- Closes the top of a square storage box on a dressing table. People put things on it and see its upper face.
- Datum: upper face, front edge, middle of the width.
- Two upright sides, 15 mm thick, with outer faces at ±150 mm. Each offers a shoulder 10 mm wide, 14 mm below the datum face, and outside it a lip 5 mm thick that rises to the datum face and ends in a 45 degree mitre.
- A back panel 4 mm thick closes the box. Its rear face is 355 mm behind the front edge, and its upper edge 5.2 mm below the datum face.
- A strip 15 mm high is glued along the front edge.
- Load: 200 N spread over the top, and 30 to 65 % humidity through the year, without the size changing.
- Needed: 600 a year.

Solid teak would move 2 mm (quarter-sawn) to 4 mm (flat-sawn) across its grain with the seasons, so this is 15 mm plywood with teak veneer on both faces. Strength is no issue: 200 N over a 270 mm span gives 6.75 N m, or 0.5 MPa.

The joints decide the shape. At each end the inner face is skimmed by 1 mm to a seat exactly 14 mm from the upper face, so a sheet that is a little thick or thin still fits the shoulders. Beyond the seat a lip 5 mm thick is mitred, and the veneer meets that of the side at the corner with no raw edge in view. A rebate 4 mm wide along the rear takes the back and leaves 5 mm above it. Everything is sawn and routed, and the glue faces stay free of oil.

CAD program (CadQuery, mm):

```python
"""Box top, drawn upside down: upper face on z = 0, z down into the box, x from front to back with the front edge at x = 5."""

import cadquery as cq

DEPTH = 360
PANEL = 15
PLY = 4
SKIM = 1  # routed off the inner face at each joint, so that no fit depends on the sheet's thickness
BOX, FRONT_Y = 300, 5  # the strip on the front edge is FRONT_Y thick and starts at x = 0
OPENING = BOX - 2 * PANEL
LIP = 5

# One end of the top's section, with a seat for the side.
# The lip of a rebated corner is mitred, so that the veneer meets at the edge.
end = [
    (BOX / 2, 0),
    (BOX / 2 - LIP, LIP),
    (BOX / 2 - LIP, PANEL - SKIM),
    (OPENING / 2 - SKIM, PANEL - SKIM),
    (OPENING / 2 - SKIM, PANEL),
]
top = (
    cq.Workplane("YZ", origin=(FRONT_Y, 0, 0))
    .polyline(end + [(-y, z) for y, z in reversed(end)])
    .close()
    .extrude(DEPTH - FRONT_Y)
)

# rebate for the back
rebate = cq.Workplane("XY", origin=(DEPTH - PLY, 0, LIP)).box(
    PLY, BOX, PANEL - LIP, centered=(False, True, False)
)

result = top.cut(rebate)
```
